Design the lid of a cleaning robot's waste water tank. It is lifted by hand, and must keep spray from the incoming water out of the air intake.

Datum: floor under the drive axle, x left, y back. The tank's edge runs through (±226, −9), (±226, 122), (±140, 138), radii 14, 14, 60, at z 506; flange 5 mm outside, wall 2.5 mm inside. A 4 mm foam ring lies on it, its opening 3.5 mm inside the edge; it should stay on the lid.

Inside the tank:
- inlet pipe, 34 mm at its mouth, at (0, 110), open at z 471
- air intake, x 30 to 82, y 39 to 135, top z 501, with a 68 mm filter below it at (56, 65)
- handle bars, 10 mm, at x ±125, z 484

A cover's ribs pass above at z 532. Suction is 0.1 bar. Rinsed daily; 2,000 a year.

Suction loads the lid with 0.065 m² × 10 kPa = 650 N, so stiffness comes first. PP stands dirty water and detergent. Everything on the lid draws in one direction, which suits a simple injection mould.

The plate is 2.5 mm thick, with eleven cross ribs 12 mm deep. A rib that carries 36 mm of width over the 142 mm span sees about 10 MPa. The bay over the intake, from x 17 to 86, has no cross ribs; the hollow grip stiffens it, and that bay is to be tested.

With the whole middle left open, the ribs at x ±86 would carry up to 102 mm of width. That gives about 25 MPa, too near PP's yield of some 30 MPa for a load that lasts for hours. So three of the ribs stand in the middle, at x −51, −17 and 17, and run up to the grip's roof where they cross its hollow. Only the intake stands in the way of ribs, and these pass beside it and 27 mm above the pipe's mouth. No rib carries more than 52 mm, or about 14 MPa.

An L-shaped baffle hangs between pipe and intake. It reaches 45 mm down to z 465, 6 mm below the pipe's mouth, so the jet can't cross straight to the intake.

A lip 8 mm deep centres the lid. It stands 2.8 mm inside the tank's edge, so the foam ring is stretched round it, but only by 0.7 mm a side, or 0.4% of its length. Foam isn't cut that closely, so this won't keep the ring on. An adhesive back does: a modified acrylic made for low-energy plastics, as common tape lets go of PP. The lid is wiped with alcohol first, and the bond gets a day before its first rinse. The grip is 140 mm long, stands 14.5 mm above the plate, and ends at z 527, under the cover's ribs.

The model, in CadQuery:

```python
"""Waste lid."""

import math
import cadquery as cq

WASTE_FLANGE = 5
WASTE_HALF = 226
WASTE_Y = (-9, 138)
WASTE_TOP = 506
WASTE_WALL = 2.5
WASTE_CORNER = (140, 122)  # the rear corners are cut, so that the tank lifts out past the robot's open cover
BAFFLE, BAFFLE_H = [(-30, 86), (25, 86), (25, 130)], 45  # hangs from the waste lid between the standpipe and the air intake


def outline(z, corners):
    """A closed wire at height z through corners (u, v) or (u, v, radius)."""
    spots, ends = [cq.Vector(c[0], c[1]) for c in corners], []
    for k, here in enumerate(spots):
        radius = corners[k][2] if len(corners[k]) > 2 else 0
        back, on = (spots[k - 1] - here).normalized(), (spots[(k + 1) % len(spots)] - here).normalized()
        half = back.getAngle(on) / 2
        if radius:
            middle = here + (back + on).normalized() * (radius / math.sin(half) - radius)
            ends.append([here + back * (radius / math.tan(half)), middle, here + on * (radius / math.tan(half))])
        else:
            ends.append([here])
    path = cq.Workplane("XY", origin=(0, 0, z)).moveTo(ends[0][0].x, ends[0][0].y)
    for k, here in enumerate(ends):
        if k:
            path = path.lineTo(here[0].x, here[0].y)
        if len(here) == 3:
            path = path.threePointArc(here[1], here[2])
    return path.close()


def oblong(u, v, width, height, radius=0):
    """Corners of a rectangle about (u, v)."""
    return [(u + a * width / 2, v + b * height / 2, radius) for a, b in ((-1, -1), (1, -1), (1, 1), (-1, 1))]


def both(half):
    """Corners of a symmetric outline from those with u >= 0."""
    return [*half, *[(-c[0], *c[1:]) for c in reversed(half) if c[0]]]


def blend(*sections):
    """A ruled loft through (z, corners) sections."""
    return cq.Workplane(obj=cq.Solid.makeLoft([outline(*s).val() for s in sections], True))


def waste_plan(inset):
    (front, back), (x, y) = WASTE_Y, WASTE_CORNER
    return both([(WASTE_HALF - inset, front + inset, 14 - inset), (WASTE_HALF - inset, y - 0.83 * inset, 14 - inset), (x - 0.1 * inset, back - inset, 60 - inset)])


GASKET_T = 4  # the foam ring, stuck under the lid's edge by its adhesive back

z, middle, span = WASTE_TOP + GASKET_T, sum(WASTE_Y) / 2, WASTE_Y[1] - WASTE_Y[0]


def grip(wall):
    return blend((z - wall, oblong(0, middle, 140 - 2 * wall, 30 - 2 * wall, 12 - wall)), (z + 17 - wall, oblong(0, middle, 134 - 2 * wall, 26 - 2 * wall, 10 - wall)))


def baffle(half):
    (x0, y0), (x1, _), (_, y1) = BAFFLE
    return [(x0 - half, y0 - half), (x1 + half, y0 - half, 8 + half), (x1 + half, y1 + half), (x1 - half, y1 + half), (x1 - half, y0 + half, 8 - half), (x0 - half, y0 + half)]


grip_ribs = (-51, -17, 17)  # the air intake leaves no room for more

hollow = grip(WASTE_WALL)
for x in grip_ribs:  # through the grip's hollow, up to its roof
    hollow = hollow.cut(blend((z, oblong(x, middle, 2, 30)), (z + 17, oblong(x, middle, 2.3, 30))))

lid = outline(z, waste_plan(-WASTE_FLANGE)).extrude(WASTE_WALL).union(grip(0)).cut(hollow)

lip = blend((z, waste_plan(WASTE_WALL + 0.3)), (z - 8, waste_plan(WASTE_WALL + 0.7))).cut(
    blend((z, waste_plan(WASTE_WALL + 2.3)), (z - 8, waste_plan(WASTE_WALL + 2.1)))
)
lid = lid.union(lip)

# ribs against the suction, ending inside the lip
inside = blend((z, waste_plan(WASTE_WALL + 1)), (z - 12, waste_plan(WASTE_WALL + 1.6)))
for x in (-190, -150, -118, -86, *grip_ribs, 86, 118, 150, 190):
    rib = blend((z, oblong(x, middle, 2, span)), (z - 12, oblong(x, middle, 1.5, span)))
    lid = lid.union(rib.intersect(inside))

lid = lid.union(blend((z, baffle(1.1)), (z - BAFFLE_H, baffle(0.65))))

result = lid
```
